- Function: first reduction gear of a small servo, 5.67:1 from the motor, passing the torque on to a second gear.
- It turns on a fixed 1.5 mm steel pin. Heights count from the underside of its wheel.
- Driven by a brass pinion on an axis 9 mm away: 9 teeth, module 0.3, 20 degrees, profile shift +0.4, from z -0.35 to 2.05.
- Drives a wheel on that same axis: 49 teeth, module 0.3, 20 degrees, shift -0.45, from z 1.35 to 3.05.
- Below: a thrust face round the pin at z -0.1, the deck at z -0.25, and in the deck a ring groove 0.4 mm deep and 1.6 mm wide at 3.1 mm radius.
- Above: another gear on the same pin, from z 3.5.
- Up to 2,800 rpm; 19 mN m at stall. Greased, in damp air.
- 100,000 pieces a year, at low cost.

The ratio and the 9-tooth driver call for 51 teeth, which gives exactly 9 mm centres at module 0.3. Eleven teeth on the upper pinion meet the 49-tooth wheel at the same distance.

Both sets of teeth are one injection moulding in 30% glass-filled nylon: the load is light, 19 mN m / 1.65 mm = 12 N at the pinion, and cutting metal would cost more.

The wheel is 0.9 mm thick, which clears the next wheel by 0.45 mm. The pinion runs on to z 3.45, leaving 0.05 mm to the gear above. Its positive profile shift thickens the roots of the few teeth, and 0.6 mm of nylon remains between them and the bore.

The bore is 1.55 mm, for 0.05 mm of play. Wheel teeth are thinned for 0.03 mm of backlash. Three pin gates sit on the underside at 3.1 mm radius, so any stub runs in the deck's groove.

The model, in FreeCAD:

```python
"""First gear. Wheel of the first stage under the pinion of the second"""

import FreeCAD as App
import Part
from FreeCAD import Vector
from math import acos, cos, hypot, pi, radians, sin, sqrt, tan

STAGE_1 = (0.3, 9, 51, 0.4, 0.9, 20)
STAGE_2 = (0.3, 11, 49, 0.45, 1.7, 20)
BACKLASH = 0.03  # comes off the wheels' teeth; gears and case are of one resin and swell alike
FACE_1 = STAGE_1[4]
FACE_2 = STAGE_2[4]
DECK = 22
END_PLAY = 0.05
CASE_GAP, GEAR_GAP = 0.25, 0.45  # from a wheel's face to the case, and to the next wheel, which floats too
WHEEL_1_Z = DECK + CASE_GAP
WHEEL_2_Z = WHEEL_1_Z + FACE_1 + GEAR_GAP
PINION_4_Z = WHEEL_2_Z + FACE_2 + GEAR_GAP
PIN_D = 1.5
GEAR_BORE_D = PIN_D + 0.05  # running fit, with 0.02 of play at the least


def polar(r, angle):
    return Vector(r * cos(angle), r * sin(angle), 0)


def spline(points):
    curve = Part.BSplineCurve()
    curve.interpolate(points)
    return curve.toShape()


def involute_teeth(z, module, teeth, shift, pressure_angle, thinning, phase):
    """A spur gear's outline at height z, with fully rounded roots; a tooth points toward phase."""
    alpha, step = radians(pressure_angle), 2 * pi / teeth
    pitch_r = module * teeth / 2
    base_r, tip_r, root_r = pitch_r * cos(alpha), pitch_r + module * (1 + shift), pitch_r - module * (1.25 - shift)

    def half(r):
        """Half the angle that a tooth takes at radius r; inside the base circle its flanks are radial."""
        a = acos(min(base_r / r, 1))
        return (pi / 2 + 2 * shift * tan(alpha) - thinning / module) / teeth + tan(alpha) - alpha - tan(a) + a

    def roll(r):
        return sqrt(max(r * r - base_r * base_r, 0))

    # The root's round touches the root circle and both flanks
    round_r = 0
    for _ in range(20):
        round_r = base_r * (step / 2 - half(root_r + round_r))
    start, gap = max(roll(root_r + round_r) - round_r, 0), step / 2 - half(base_r)
    foot_r = hypot(base_r, start) if start else root_r * cos(gap) / (1 - sin(gap))

    flank = [hypot(base_r, start + (roll(tip_r) - start) * f) for f in (0, 0.3, 0.55, 0.8, 1)]
    rising = [polar(r, -half(r)) for r in flank]
    falling = [polar(r, half(r)) for r in reversed(flank)]
    foot_1, foot_2 = polar(foot_r, -half(foot_r)), polar(foot_r, half(foot_r))
    tooth = [spline(rising), Part.Arc(rising[-1], Vector(tip_r, 0, 0), falling[0]).toShape(), spline(falling)]
    if not start:
        root_1 = Part.LineSegment(foot_1, rising[0]).toShape()
        root_2 = Part.LineSegment(falling[-1], foot_2).toShape()
        tooth = [root_1] + tooth + [root_2]
    tooth.append(Part.Arc(foot_2, polar(root_r, step / 2), polar(foot_r, step - half(foot_r))).toShape())

    edges = [
        edge.rotated(Vector(0, 0, 0), Vector(0, 0, 1), phase + 360 * k / teeth)
        for k in range(teeth)
        for edge in tooth
    ]
    return Part.Face(Part.Wire(edges)).translated(Vector(0, 0, z))


def pinion(z, stage):
    module, teeth, _, shift, _, pressure_angle = stage
    return involute_teeth(z, module, teeth, shift, pressure_angle, 0, 0)


def wheel(z, stage):
    module, _, teeth, shift, _, pressure_angle = stage
    return involute_teeth(z, module, teeth, -shift, pressure_angle, BACKLASH, 180 + 180 / teeth)


top = PINION_4_Z - END_PLAY - WHEEL_1_Z
gear = wheel(0, STAGE_1).extrude(Vector(0, 0, FACE_1))
gear = gear.fuse(pinion(FACE_1, STAGE_2).extrude(Vector(0, 0, top - FACE_1)))
bore = Part.makeCylinder(GEAR_BORE_D / 2, top + 2, Vector(0, 0, -1))

result = gear.cut(bore)
Part.show(result)
```
